Keep hall dust out of an actuator where its rod leaves the front cap. The rod is 15 mm in diameter with two flats 13 mm apart, slides 96 mm at up to 120 mm/s and never turns; the seal lies in a 22 mm bore, between a fixed lip with a 17 mm hole and the end of a guide bush 1.3 mm behind it. Grease is present, there is no pressure, and twelve are needed a year.

Since the rod doesn't turn, the seal's hole can follow its flats, and a flat washer does what a moulded lip seal would need a special tool for. I cut it by laser from 1.5 mm NBR sheet, which stands grease.

The hole is 0.2 mm smaller than the rod all round: 14.6 mm in diameter and 12.6 across the flats. That keeps it touching the rod on every side with little drag. The outside is 22 mm and fills the bore. The gap is 1.3 mm, so the bush squeezes the sheet by 0.2 mm and holds it without glue. In front the lip covers a ring 2.5 mm wide, which keeps the rod from dragging the washer out.

CAD program (build123d, mm):

```python
"""Large wiper."""

from types import SimpleNamespace
from build123d import *

LOW = (Align.CENTER, Align.CENTER, Align.MIN)
CHAIN_PLUG = SimpleNamespace(nose=(10.6, 4.6), deep=6, hood=(12, 14, 7), amps=30)
LARGE_PHASES = SimpleNamespace(size=(11.6, 5), grip=7, deep=6, wall=0.8, pitch=3.5, slot=(15, 5.6), amps=30)  # slot: its way through the bearing bracket
LARGE = SimpleNamespace(
    name="Large", d=76, body=200, shut=253.5, stroke=96, lead=2, thrust=8000, rated=3200, speed=120, amps=30,
    cap=36, cap_bore=61, diaphragm=6, boss=(18, 5), pocket=14, flange=3, nose=32, snout=62, lid=11, seam=(73, 1.5), bolt=3, circle=70, rear_bolt=16, front_bolt=16,
    stator=(64, 44, 66), winding=7, nut=(35, 25), thread=1.5, ring=12, rod=15, flats=13, rollers=10, roller=26, collar=2.5, buffer=6, pad=2.5, pivot=4,
    main=(55, 10), rear=(25, 37, 7), bush=22, press=0.08, play=0.12, eye=(30, 11, 22, 14, 12), shank=1, stud=10, engage=13, spanner=41,
    plug=CHAIN_PLUG, phases=LARGE_PHASES, wire=2.7)
WIPER = 1.5
WIPER_GRIP = 0.2


def rod_section(a, play):
    with BuildSketch(mode=Mode.PRIVATE) as sketch:
        Circle(a.rod / 2 + play)
        Rectangle(2 * a.rod, a.flats + 2 * play, mode=Mode.INTERSECT)
    return sketch.sketch


a = LARGE

bore = rod_section(a, -WIPER_GRIP)
with BuildPart() as wiper:
    Cylinder(a.bush / 2, WIPER, align=LOW)
    extrude(bore, amount=WIPER, mode=Mode.SUBTRACT)

result = wiper.part
```
